In a robot joint's brake, a star wheel slips between two friction linings on the motor shaft. This part lies between the upper lining and a wave spring, and must turn with the shaft. Datum: the shaft's axis.

- The shaft is 60 mm across. Two slots, 4.2 mm wide and opposite each other, run in from its end.
- Lining: 60.2 mm inside, 72 mm outside, friction 0.3.
- Wave spring: 60.4 to 65.5 mm across, pressing with 180 N.
- The part passes on 1.8 Nm, half the brake's slip torque.
- It must slide freely along the shaft as the linings wear.
- Axial room is 0.6 mm.
- A locking bolt comes in to 36.5 mm from the axis, just below.
- Volume: 100 a year.

With 0.6 mm of height, this has to be a flat washer. I laser-cut it from 0.5 mm hard 301 spring strip, which stays flat under the spring and needs no hardening afterwards.

It is 72 mm across, the same as the lining, so it covers all of it, while the rim, when centred, is 0.5 mm clear of the bolt. The bore is 60.4 mm, 0.2 mm free all round the shaft, so the rim still clears the bolt by 0.3 mm when the washer sits off centre.

Two tabs, 3.8 mm wide, reach 1 mm into the slots and carry the torque. Each takes 1.8 / (2 x 0.0295) = 31 N on 1 x 0.5 mm, about 60 MPa, which both the strip and an aluminium shaft can bear. With 0.2 mm of play on each side, the tabs slide down as the linings wear.

The part in CadQuery (millimetres):

```python
"""Large pressure plate."""

import cadquery as cq

bearing = (60, 78, 10)
BOLT_DROP = 4
PRESSER_T, TAB_WIDE, TAB_DEEP, TAB_PLAY = 0.5, 3.8, 1, 0.2
star_r = bearing[1] / 2 + 1
root_r = star_r - BOLT_DROP

plate = (
    cq.Workplane("XY")
    .circle(root_r)
    .circle(bearing[0] / 2 + TAB_PLAY)
    .extrude(PRESSER_T)
)
tabs = (
    cq.Workplane("XY")
    .pushPoints([(0, bearing[0] / 2), (0, -bearing[0] / 2)])
    .rect(TAB_WIDE, 2 * TAB_DEEP)
    .extrude(PRESSER_T)
)

result = plate.union(tabs)
```
